Design the side wall of the tail box, which carries a walk-behind lifter's steering head and counterweights. Two per machine, 120 a year. Measure x forwards from the steering axis and z up from the ground.

- Lids 10 mm thick run between the walls from x = -155 to 205, with outer faces at z = 410 and 572. An end plate fills x = -165 to -155.
- The column plate lies against the wall's inner face from x = 205 to beyond 330.
- Two 30 mm pegs pass through at x = -35 and 188, z = 520. They carry 183 kg of weights stacked flat against the outer face.
- The rear wheels push up at x = 0 with 4.5 kN per wall.
- At full lock a plate on the steering arm must be stopped. Its front face is then at x = 5, its lower edge at z = 586, and it crosses the wall's full thickness. It hits with up to 7 kN.

Outdoor use.

The wall is a short cantilever from the column, with a steering stop to find room for. I cut it from 10 mm S355 plate by laser and weld it in; one flat blank then includes the stop.

It runs from x = -165 to 330, so 125 mm laps the column for welding. It is 162 high, flush with the lids. The wheel load gives 4.5 kN x 0.19 m = 0.85 kN m at the front peg hole, or about 23 MPa, so the holes cost nothing that matters.

The peg holes are 30.4, leaving 0.4 for fitting before welding.

The stop is an ear on the top edge, rising to z = 600. Its upright face at x = 5 meets the arm's plate over 14 mm of height. The front slopes down to x = 50, giving a 45 mm root: 7 kN acting 21 above it makes about 44 MPa. The stop does not stand out of the outer face, where the weights lie.

CAD program (build123d, mm):

```python
"""Tail side, drawn lying flat: x is as in the brief, y is the brief's z, and the thickness runs along z."""

from functools import cache
from build123d import *

MEDIUM = 10
WELD_GAP = 0.4  # a welded peg in its cut hole, on the diameter
TAIL_X, TAIL_LOW, TAIL_TOP, TAIL_FRONT = -165, 410, 572, 330
PEGS = [(-35, 520), (188, 520)]
PEG_D = 30
UP = (0, 0, 1)


def outline(*corners):
    """A polygon; a corner (x, y, r) is rounded."""
    with BuildSketch() as sketch:
        Polygon(*[corner[:2] for corner in corners], align=None)
        for x, y, *radius in corners:
            if radius:
                fillet(sketch.vertices().sort_by_distance((x, y, 0))[0], radius[0])
    return sketch.sketch


def flat(profile, t):
    extrude(profile, t, dir=UP)


def holes(d, *points):
    with Locations(*points):
        Hole(d / 2)


@cache
def make_tail_side():
    ear = MEDIUM / 2
    with BuildPart() as plate:
        flat(outline((TAIL_X, TAIL_LOW), (TAIL_FRONT, TAIL_LOW, 15), (TAIL_FRONT, TAIL_TOP, 15), (50, TAIL_TOP), (25, TAIL_TOP + 28), (ear, TAIL_TOP + 28), (ear, TAIL_TOP), (TAIL_X, TAIL_TOP)), MEDIUM)
        holes(PEG_D + WELD_GAP, *PEGS)
    return plate.part


result = make_tail_side()
```
